Design the main link between shoulder and elbow of a bar robot, 50 a year, with z running from the shoulder axis to the elbow axis at 270 mm and y along those axes from the arm's middle. The shoulder reducer drives it at y = 72 (63 mm pilot, eight M8 on 42 mm, two 6 mm dowels on 52 mm, 217 N m peak); the elbow reducer's 79 mm flange seats at y = 55 (63 mm body, eight M4 on 71 mm, 70 N m); a 60 mm square motor at z = 127.5 hangs from a plate at y = 68 and slides 2.5 mm each way, a second cheek joins at y = -46, and a plastic cover over the belt at y = 80, on seven M3 screws. It must clear a shoulder barrel of 70 mm radius within y = ±62 and the 104 mm wide neck below it, toward which it swings 110° each way and on until a rubber damper is fully squeezed, and an elbow housing of 52 mm radius within y = ±44, whose 88 mm forearm, its axis 70 mm above the elbow axis, folds 70° down, and it must give the elbow's end buffers (37 to 47 mm from the elbow axis, y = 35 to 43) something to hit.

Two reducers, a motor and a folding forearm call for a hollow, irregular shape. Cut from solid it would start as a 400 × 144 × 126 mm block of 20 kg, so it is sand cast in A356, heat treated, and milled only where something seats.

The casting is one cheek on the drive side with a bridge in the middle. The bridge takes the second cheek on four M6 threads. Its window of 67 × 66 mm lets the motor drop in from the side and slide for belt tension. Walls round the motor are about 7 mm.

At the shoulder, an 8 mm web carries the M8 screws, and the dowel holes are slots, so dowel spacing need not match. A scoop of 55 mm radius gives the folded forearm room. A lug 10 mm high beside the elbow seat meets the buffers. The two reducer seats face opposite ways, so they and the lug are milled in one clamping on a turning table, which keeps the axes parallel.

The part in CadQuery (millimetres):

```python
"""Lower arm."""

import math
import cadquery as cq


def polar(r, angle):
    return r * math.cos(math.radians(angle)), r * math.sin(math.radians(angle))


def bolt_circle(d, count, start=0):
    return [polar(d / 2, start + 360 * k / count) for k in range(count)]


def corners(u, v, at=(0, 0)):
    return [(at[0] + i * u, at[1] + j * v) for i, j in ((1, 1), (-1, 1), (-1, -1), (1, -1))]


LOWER_ARM = 270
SHOULDER_R = 72
ELBOW_R = 58
ARM_ROWS = [(0, -SHOULDER_R, SHOULDER_R, -124, 110, 5), (30, -67, 67, -122, 109, 5), (60, -57, 57, -116, 107, 5), (90, -49, 49, -106, 105, 5), (125, -47, 47, -99, 104, 5),
            (170, -48, 48, -98, 103, 5), (220, -54, 54, -102, 103, 5), (LOWER_ARM, -ELBOW_R, ELBOW_R, -106, 103, 5)]
LEAD = 0.5
NOTCH_D = 4
# the shoulder's reducer, size 25
BODY_25, OUT_25 = 86, 63
OUT_PCD_25, OUT_COUNT_25, OUT_CLEAR_25 = 42, 8, 9
DOWEL_D_25, DOWEL_PCD_25 = 6, 52
# the elbow's reducer, size 17
FLANGE_17, BODY_17, LENGTH_17 = 8, 63, 29
PCD_17, SCREW_17, COUNT_17 = 71, 4, 8
DOWEL_SLOT, DOWEL_PLAY = 0.6, 0.06  # a slotted dowel hole: its centres, and its width over the dowel
BELT_3_PITCH, BELT_3_TEETH = 3, 125
PULLEY_TEETH = 30
CENTRES_3 = BELT_3_PITCH * (BELT_3_TEETH - PULLEY_TEETH) / 2
BARREL_R = 70
SWING_WALL = 7
OUTPUT_2 = 72  # the face of reducer 2, from the middle of the arm
SHOULDER_GAP = 64
ELBOW_GAP = 46
DRIVE_SEAM = 80
BRIDGE_TOP = 202
SCOOP_R, SCOOP_SLOPE, SCOOP_BELOW = 55, 60, 21  # the forearm folds into this, with room for the stroke of its buffer
MOTOR_3_AT = LOWER_ARM - CENTRES_3
MOTOR_3_SEAT = 68
OUTPUT_3 = 34
REDUCER_3_SEAT = OUTPUT_3 + LENGTH_17 - FLANGE_17
MOTOR_3_SCREWS = corners(39.5, 25, (MOTOR_3_AT, 0))
MOTOR_3_BAY, BELT_BAY, REDUCER_BAY_D = ((77, 179), (-35, 35), 7), ((165, 245), (-24, 24), 7), 86
ARM_ROOM, ARM_ROOM_RIB, ARM_BELLY = ((94, 161), (-33, 33), 6), ((82, 184), (-16, 16), 6), ((-26, 49), (85, 192), 10)
ARM_PLATE_SCREWS = corners(40.5, 25, (MOTOR_3_AT, 0))
ARM_NOTCHES = [(0, 2.5 - SHOULDER_R), (LOWER_ARM, 1.5 - ELBOW_R)]
DRIVE_COVER_SCREWS = [(z, way * x) for z, x in ((-41, 41), (62, 36), (205, 37)) for way in (-1, 1)] + [(LOWER_ARM + 48, 0)]
ELBOW_LUG = (36.5, 47.5)
ELBOW_LUG_SPAN = (100, 124)
GROOVE_FLOOR = 35
ELBOW_LUG_END = GROOVE_FLOOR + 1
ALONG_X = cq.Plane.named("YZ")  # points are (y, z)
ALONG_Y = cq.Plane(origin=(0, 0, 0), xDir=(0, 0, 1), normal=(0, 1, 0))  # points are (z, x)


def rod(plane, d, start, end, points=((0, 0),)):
    """Round bosses along the plane's normal."""
    return cq.Workplane(plane).workplane(offset=start).pushPoints(list(points)).circle(d / 2).extrude(end - start)


def lead_in(d, mouth, way, z=0):
    """A lead-in chamfer at the mouth of a hole along y."""
    return cq.Solid.makeCone(d / 2 + LEAD, d / 2 - LEAD, 2 * LEAD, cq.Vector(0, mouth, z), cq.Vector(0, way, 0))


def block(x, y, z):
    return cq.Workplane("XY", origin=(x[0], y[0], z[0])).box(x[1] - x[0], y[1] - y[0], z[1] - z[0], centered=False)


def rounded_box(plane, u, v, radius, start, end):
    return (
        cq.Workplane(plane)
        .workplane(offset=start)
        .moveTo(sum(u) / 2, sum(v) / 2)
        .rect(u[1] - u[0], v[1] - v[0])
        .extrude(end - start)
        .edges(cq.selectors.ParallelDirSelector(plane.zDir))
        .fillet(radius)
    )


def section(x, y0, y1, z0, z1, n, slope):
    """A link's outline at x; n: 2 an ellipse, 6 nearly square. Both halves lean in from z = 0 by the draft."""
    y, half, edges = (y0 + y1) / 2, (y1 - y0) / 2, []
    for high in (z1, z0):
        lean = min(slope * abs(high), 0.6 * half)
        turns = [math.pi * (k / 120 - math.sin(k * math.pi / 30) / (4 * math.pi)) for k in range(121)]
        rise = [abs(math.sin(t)) ** (2 / n) if 0 < k < 120 else 0 for k, t in enumerate(turns)]
        fine = [cq.Vector(x, y + (half - lean * r) * math.copysign(abs(math.cos(t)) ** (2 / n), math.cos(t)), high * r) for t, r in zip(turns, rise)]
        run = [0]
        for a, b in zip(fine, fine[1:]):
            run.append(run[-1] + (b - a).Length)
        points = [fine[0]]
        for k in range(1, 12):
            s = run[-1] * k / 12
            i = sum(r <= s for r in run) - 1
            points.append(fine[i] + (fine[i + 1] - fine[i]) * ((s - run[i]) / (run[i + 1] - run[i])))
        points.append(fine[-1])
        ways = [cq.Vector(0, -lean, way * high).normalized() * (run[-1] / 12) for way in (1, -1)]
        edges.append(cq.Edge.makeSpline(points, tangents=ways, parameters=list(range(13)), scale=False))
    return cq.Wire.assembleEdges(edges)


def even(rows, count):
    """Rows at even steps, on curves that pass through the given ones and never overshoot them."""
    steps = [math.hypot(b[0] - a[0], max(abs(v - u) for u, v in zip(a[1:5], b[1:5]))) for a, b in zip(rows, rows[1:])]
    rates = [[(v - u) / h for u, v in zip(a, b)] for a, b, h in zip(rows, rows[1:], steps)]
    slopes = [rates[0], *([2 * p * q / (p + q) if p * q > 0 else 0 for p, q in zip(a, b)] for a, b in zip(rates, rates[1:])), rates[-1]]
    out = []
    for i in range(count):
        s, k = i * sum(steps) / (count - 1), 0
        while k < len(steps) - 1 and s > steps[k]:
            s, k = s - steps[k], k + 1
        t, h = s / steps[k], steps[k]
        out.append([(1 + 2 * t) * (1 - t) ** 2 * a + t * (1 - t) ** 2 * h * p + t * t * (3 - 2 * t) * b + t * t * (t - 1) * h * q for a, b, p, q in zip(rows[k], rows[k + 1], slopes[k], slopes[k + 1])])
    return out


def knuckle(row, way):
    """Rows that close a link round the joint's axis at this row, with the row's own crown."""
    x, _, r, z0, z1, n = row
    ends = [polar(1, angle) for angle in (72, 54, 38, 24, 14, 7)]
    return [(x + way * r * c, -r * s, r * s, z0 * (1 - c**n) ** (1 / n), z1 * (1 - c**n) ** (1 / n), n - (n - 2.6) * c) for c, s in ends][::way]


def inset(rows, wall):
    """The rows of the room behind a wall."""
    near = [(rows[max(k - 1, 0)], rows[min(k + 1, len(rows) - 1)]) for k in range(len(rows))]
    return [(r[0], *(r[i] + wall * math.hypot(1, (b[i] - a[i]) / (b[0] - a[0])) * (1 if i % 2 else -1) for i in range(1, 5)), r[5]) for r, (a, b) in zip(rows, near)]


def lofted(rows, plane, count, draft=1.5):
    rows = even(rows, count)
    near = [(rows[max(k - 1, 0)], rows[min(k + 1, count - 1)]) for k in range(count)]
    steep = [min(math.hypot(1, max(abs(b[1] - a[1]), abs(b[2] - a[2])) / (b[0] - a[0])), 4) for a, b in near]
    place = cq.Location(plane)
    wires = [section(*r, math.tan(math.radians(draft)) * s).moved(place) for r, s in zip(rows, steep)]
    return cq.Workplane(obj=cq.Solid.makeLoft(wires))


def arm_skin(wall=0):
    rows = inset(ARM_ROWS, wall)
    return lofted(knuckle(rows[0], -1) + rows + knuckle(rows[-1], 1), ALONG_Y, 40)


def shoulder_gap():
    """Clears the swing housing's barrel, and its neck with a damper fully squeezed."""
    edge, flank = polar(BARREL_R + 2.5, 19), polar(64, 62)
    u, v = edge[0] + flank[0], edge[1] + flank[1]
    return (
        cq.Workplane(ALONG_Y)
        .workplane(offset=-SHOULDER_GAP)
        .moveTo(*edge)
        .lineTo(u, v)
        .lineTo(-95, v)
        .lineTo(-95, -v)
        .lineTo(u, -v)
        .lineTo(edge[0], -edge[1])
        .threePointArc((BARREL_R + 2.5, 0), edge)
        .close()
        .extrude(2 * SHOULDER_GAP)
    )


def scoop(wall):
    c, s = polar(1, SCOOP_SLOPE)
    folded = cq.Plane(origin=(0, 0, LOWER_ARM), xDir=(0, 1, 0), normal=(c, 0, -s))
    return rod(folded, 2 * (SCOOP_R + wall), 40, 160, [(0, SCOOP_R - SCOOP_BELOW)])


def elbow_gap():
    """Clears the elbow housing, and the forearm where it folds down."""
    return (
        scoop(0)
        .union(block((-80, 80), (-60, 60), (BRIDGE_TOP, LOWER_ARM + 80)))
        .intersect(block((-80, 80), (-60, ELBOW_GAP), (0, LOWER_ARM + 80)))
    )


def arm_room():
    """What the core leaves round motor 3"""
    return (
        arm_skin(SWING_WALL)
        .intersect(rounded_box(ALONG_X, *ARM_BELLY, -60, 60))
        .cut(scoop(SWING_WALL))
        .union(rounded_box(ALONG_Y, *ARM_ROOM, -70, 100))
        .union(rounded_box(ALONG_Y, *ARM_ROOM_RIB, -70, MOTOR_3_SEAT - 8))
    )


def elbow_lug():
    """A piece of a ring."""
    (inner, outer), (a, b) = ELBOW_LUG, ELBOW_LUG_SPAN
    return (
        cq.Workplane(ALONG_Y)
        .workplane(offset=ELBOW_LUG_END)
        .center(LOWER_ARM, 0)
        .moveTo(*polar(inner, a))
        .lineTo(*polar(outer, a))
        .threePointArc(polar(outer, (a + b) / 2), polar(outer, b))
        .lineTo(*polar(inner, b))
        .threePointArc(polar(inner, (a + b) / 2), polar(inner, a))
        .close()
        .extrude(ELBOW_GAP - ELBOW_LUG_END)
        .edges("|Y")
        .fillet(1)
    )


elbow = [(LOWER_ARM, 0)]
arm = arm_skin().intersect(block((-400, 400), (-ELBOW_GAP, DRIVE_SEAM), (-400, 400)))
arm = arm.cut(shoulder_gap()).cut(elbow_gap()).cut(arm_room())

arm = arm.cut(rod(ALONG_Y, BODY_25 + 4, SHOULDER_GAP, OUTPUT_2 - 1.5))
arm = arm.cut(rod(ALONG_Y, OUT_25, OUTPUT_2 - 1.5, OUTPUT_2)).cut(lead_in(OUT_25, OUTPUT_2 - 1.5, 1))

# Through the hub: the screws and dowels of the reducer's output
arm = arm.cut(rod(ALONG_Y, OUT_CLEAR_25, OUTPUT_2, DRIVE_SEAM, bolt_circle(OUT_PCD_25, OUT_COUNT_25)))
dowel_angle = 540 / OUT_COUNT_25
dowel_width = DOWEL_D_25 + DOWEL_PLAY
arm = arm.cut(
    cq.Workplane(ALONG_Y)
    .workplane(offset=OUTPUT_2)
    .pushPoints(bolt_circle(DOWEL_PCD_25, 2, dowel_angle))
    .slot2D(DOWEL_SLOT + dowel_width, dowel_width, dowel_angle)
    .extrude(DRIVE_SEAM - OUTPUT_2)
)

for bay in (MOTOR_3_BAY, BELT_BAY):
    arm = arm.cut(rounded_box(ALONG_Y, *bay, MOTOR_3_SEAT, DRIVE_SEAM))
arm = arm.cut(rod(ALONG_Y, REDUCER_BAY_D, DRIVE_SEAM, REDUCER_3_SEAT, elbow))
arm = arm.cut(rod(ALONG_Y, BODY_17, REDUCER_3_SEAT, ELBOW_GAP, elbow)).cut(lead_in(BODY_17, REDUCER_3_SEAT, -1, LOWER_ARM))
flange_holes = [(LOWER_ARM + u, v) for u, v in bolt_circle(PCD_17, COUNT_17)]
arm = arm.cut(rod(ALONG_Y, SCREW_17, REDUCER_3_SEAT, ELBOW_GAP, flange_holes))
arm = arm.union(elbow_lug())

arm = arm.cut(rod(ALONG_Y, 4, MOTOR_3_SEAT, MOTOR_3_SEAT - 12, MOTOR_3_SCREWS))
arm = arm.cut(rod(ALONG_Y, 3, DRIVE_SEAM, DRIVE_SEAM - 9, DRIVE_COVER_SCREWS))
arm = arm.cut(rod(ALONG_Y, 6, -ELBOW_GAP, 16 - ELBOW_GAP, ARM_PLATE_SCREWS))
arm = arm.cut(rod(ALONG_Y, NOTCH_D, DRIVE_SEAM, ELBOW_GAP, ARM_NOTCHES))

result = arm
```
